The head of a truck's steering arm is a hollow housing in two halves, and this is the half that faces the driver. It hides leads and holds a safety switch.

Datum: the top of the arm's yoke, on the centre line, in the plane where the halves meet. A 20 mm grip bar crosses at height 85. Thumb throttles begin on it 51 mm to each side, and their 2.5 mm leads enter at height 69. The switch has a 16 mm neck and stands in the top, which is at 110. A hinged cap over it lands on the top's front edge when pushed. The yoke has a 20.5 mm hole through its 8 mm wall, by which a 6 mm cable leaves and a 2.5 mm lead comes in from a switch on the arm. The yoke's horns stand 177 mm to each side.

Four 3.5 mm tapping screws come from the other half, at (±78, 21) and (±30, 61). 200 a year, handled daily.

A mould for this shape costs about as much as a few hundred sintered pieces, so at 200 a year it would pay within a few years. But it would fix the shape before the top edge has been tried, so for now the shell is sintered in PA12 and dyed. Printing also gives me bosses and half-bores without draft.

The shell is 3 mm thick and 30 deep. Its foot is 270 wide and lies 2 mm above the datum, which leaves just over 1 mm near its ends, where the yoke rises toward the horns. The shell narrows to 100 at the bar, 1 mm short of each throttle.

Half of each opening is in this piece: 20.4 for the bar, 16.2 for the switch and 4 for each throttle lead. The halves close round parts that are already wired. A half spigot, 20 across, drops 10 mm into the yoke and keeps the head upright. Its 12 mm bore passes the cable and the lead beside it.

The four bosses are 11 across with 2.7 mm pilot holes, 16 deep, for the screws to cut their thread. The edges have an 8 mm radius for the hand. How the top edge stands up to the cap needs trying.

CAD program (CadQuery, mm):

```python
"""Front shell. z runs from the arm's pivot, 655 below the top of the yoke; the driver stands toward -y."""

import cadquery as cq

SADDLE_Z = 655
GRIP_Z = 740
BAR_D = 20
POD_HALF, POD_NECK, POD_DEPTH, POD_TOP, POD_WALL, POD_EDGE_R = 135, 50, 30, 765, 3, 8
POD_SCREWS = [(-78, 676), (78, 676), (-30, 716), (30, 716)]


def both_sides(*points):
    """The right half of an outline, and its mirror image on the way back."""
    return [*points, *[(-x, z) for x, z in reversed(points)]]


THROTTLE_LEAD_Z = GRIP_Z - 16


def pod_body(inset):
    low = SADDLE_Z + 2
    neck_z = low + 52 - inset
    return (
        cq.Workplane("XZ")
        .polyline(both_sides((POD_HALF - inset, low + inset), (POD_HALF - inset, low + 21 - inset),
                             (POD_NECK - inset, neck_z), (POD_NECK - inset, POD_TOP - inset)))
        .close()
        .extrude(POD_DEPTH - inset)
        .edges("|Y").filter(lambda e: abs(e.Center().z - neck_z) < 0.01).fillet(24 + inset)
        .edges("|Y and >Z").fillet(14 - inset)
        .edges("|Y and (<X or >X)").fillet(9 - inset)
        .faces("<Y").edges().fillet(POD_EDGE_R - inset)
    )


def pod_shell():
    """Half of the tiller's head. It closes round the grip bar and the belly switch, and its spigot keeps it upright in the yoke."""
    spigot = (
        cq.Workplane("XY", origin=(0, 0, SADDLE_Z - 10))
        .moveTo(-10, 0)
        .threePointArc((0, -10), (10, 0))
        .close()
        .extrude(14)
    )
    screw_bosses = cq.Workplane("XZ").pushPoints(POD_SCREWS).circle(11 / 2).extrude(POD_DEPTH - 1)

    spigot_bore = cq.Workplane("XY", origin=(0, 0, SADDLE_Z - 10)).circle(12 / 2).extrude(18)
    top_hole = cq.Workplane("XY", origin=(0, 0, POD_TOP - 6)).circle(16.2 / 2).extrude(6)
    grip_bar = cq.Workplane("YZ", origin=(-POD_NECK, 0, GRIP_Z)).circle((BAR_D + 0.4) / 2).extrude(2 * POD_NECK)
    throttle_lead = (
        cq.Workplane("YZ", origin=(-POD_NECK - 4, 0, THROTTLE_LEAD_Z))
        .circle(4 / 2)
        .extrude(2 * (POD_NECK + 4))
    )

    return (
        pod_body(0)
        .cut(pod_body(POD_WALL))
        .union(spigot)
        .union(screw_bosses)
        .cut(spigot_bore)
        .cut(top_hole)
        .cut(grip_bar)
        .cut(throttle_lead)
    )


screw_holes = cq.Workplane("XZ").pushPoints(POD_SCREWS).circle(2.7 / 2).extrude(16)

result = pod_shell().cut(screw_holes)
```
